- Ends a sawhorse leg and stands on anything from soil to a finished floor, often dusty or wet.
- Datum: the leg's lower end. The leg is a channel of 1.21 mm steel, 22.8 mm wide and 22.5 mm deep, open on one side, with flange ends turned in to give a flat seat.
- The channel's back has a slot 11.5 mm wide, from 8.8 to 12.8 mm above the end, free for holding the foot.
- The leg meets the floor at 13 degrees sideways and 6 lengthwise.
- Load: 475 N; 710 N for proof.
- It must stay on when the leg is pulled out of mud, and go on without tools.
- Folded, four feet and legs share a narrow space: 27 mm square at most.
- 200,000 a year.

A soft cap pushed over the channel grips the floor and covers the steel edges. I mould it in TPU, which is tough and gives enough to strip a barb off the core.

The socket is 0.3 mm smaller than the channel each way, so it grips all round. A 0.4 mm chamfer at the rim leads the steel in. Friction alone won't survive mud, so a rounded rib, 9 mm long and 0.9 mm proud, snaps into the slot in the channel's back. It sits 10 mm up, its underside at the slot's lower edge.

Outside, the cap is 26 mm square at the rim and 20 mm high, with walls of 1.75 mm at the rim and 1.6 mm at the socket's floor, and 0.3 mm more on the channel's open side. The sole is 4 mm thick because the leaning leg stands on one inner corner, and that corner takes the wear. The bottom edges are rounded to 2.5 mm for the same reason. Half a degree of draft lets it leave the mould.

The model, in CadQuery:

```python
"""Foot. Origin on the floor of the socket, which is a little smaller than the leg."""

import cadquery as cq

SLIDER = 22.8
SLIDER_DEPTH = 22.5
FOOT_W, FOOT_H, FOOT_R, FOOT_DRAFT = 26, 20, 2.5, 0.5
FOOT_SOLE, FOOT_GRIP, FOOT_LEAD, SOCKET_R = 4, 0.3, 0.4, 0.5
BARB_Z, BARB_L, BARB_R, BARB_H = 10, 9, 1.2, 0.9  # a rib in the socket that snaps into a slot of the leg's web

outline = cq.Sketch().rect(FOOT_W, FOOT_W).vertices().fillet(FOOT_R + 0.5)
foot = (
    cq.Workplane("XY", origin=(0, 0, FOOT_H - FOOT_SOLE))
    .placeSketch(outline)
    .extrude(-FOOT_H, taper=FOOT_DRAFT)
    .faces("<Z")
    .edges()
    .fillet(FOOT_R)
)

socket = (
    cq.Workplane("XY", origin=(0, (SLIDER_DEPTH - SLIDER) / 2, 0))
    .rect(SLIDER - FOOT_GRIP, SLIDER_DEPTH - FOOT_GRIP)
    .extrude(FOOT_H)
    .edges("|Z")
    .fillet(SOCKET_R)
)
rim = cq.selectors.BoxSelector(
    (-SLIDER / 2, -SLIDER / 2, 0), (SLIDER / 2, SLIDER / 2, FOOT_H), boundingbox=True
)
foot = foot.cut(socket).faces(">Z").edges(rim).chamfer(FOOT_LEAD)

barb = (
    cq.Workplane("YZ", origin=(0, BARB_H - BARB_R - (SLIDER - FOOT_GRIP) / 2, BARB_Z))
    .circle(BARB_R)
    .extrude(BARB_L / 2, both=True)
)

result = foot.union(barb)
```
